Under each foot of a walking exoskeleton is an aluminium sole plate that must not slip or clatter on clinic floors. Design its walking surface.

The sole is symmetrical about its length: 218 mm long, 110 mm wide at the heel, 99 mm at the waist and 104 mm at the ball. On one side the plate runs on past the sole to an ankle mount. Six screws there, the nearest head edge 64 mm from the middle line, must stay reachable for service. Four flush screw heads, 51 mm from the middle line near the heel, are not needed again.

A foot carries up to 1,200 N. Whatever you add lifts the wearer, so stay within 3 mm. Left and right together come to 120 a year, and worn ones will be replaced.

Grip and quiet ask for rubber, and natural rubber grips smooth floors well and wears slowly. A flat sheet is enough for level indoor floors, so there is no mould, only a cut outline.

I take 2 mm. It softens the step and lifts the wearer less than the limit allows.

The outline follows the sole and stops 55 mm from the middle line. The nearest ankle screw head starts at 64 mm, so all six stay open with the tread in place. The four heel screws are covered, which keeps dirt out of them.

Because the outline is symmetrical, one piece serves both feet. It is bonded over its whole face, with no screws to scratch the floor, and a worn tread is peeled off and replaced.

CAD program (build123d, mm):

```python
"""Tread."""

import math
from build123d import *

def outline(corners):
    """A face from corners (x, y) or (x, y, radius)."""
    spots, marks = [Vector(*c[:2]) for c in corners], []
    for k, (p, c) in enumerate(zip(spots, corners)):
        a, b = (spots[k - 1] - p).normalized(), (spots[(k + 1) % len(spots)] - p).normalized()
        half, r = math.radians(a.get_angle(b)) / 2, c[2] if len(c) > 2 else 0
        marks.append((p + a * (r / math.tan(half)), p + (a + b).normalized() * (r / math.sin(half) - r), p + b * (r / math.tan(half))) if r else (p,))
    edges = []
    for mark, following in zip(marks, marks[1:] + marks[:1]):
        edges += [Edge.make_three_point_arc(*mark)] if len(mark) > 1 else []
        edges += [Edge.make_line(mark[-1], following[0])] if (mark[-1] - following[0]).length > 1e-5 else []
    face = Face(Wire(edges))
    return face if face.normal_at().Z > 0 else -face


def about_x(half):
    return [*half, *[(c[0], -c[1], *c[2:]) for c in reversed(half) if c[1]]]


TREAD_T = 2
HEEL_X = -35
HEEL_HALF = 55
SOLE = about_x([(HEEL_X, HEEL_HALF, 5), (42, HEEL_HALF, 60), (68, 49, 60), (150, 54, 70), (194, 0, 38)])
corners = SOLE
thick = TREAD_T
rim = 0

with BuildPart() as piece:
    with BuildSketch():
        add(outline(corners))
        if rim:
            offset(amount=-rim, mode=Mode.SUBTRACT)
    extrude(amount=thick)

result = piece.part
```
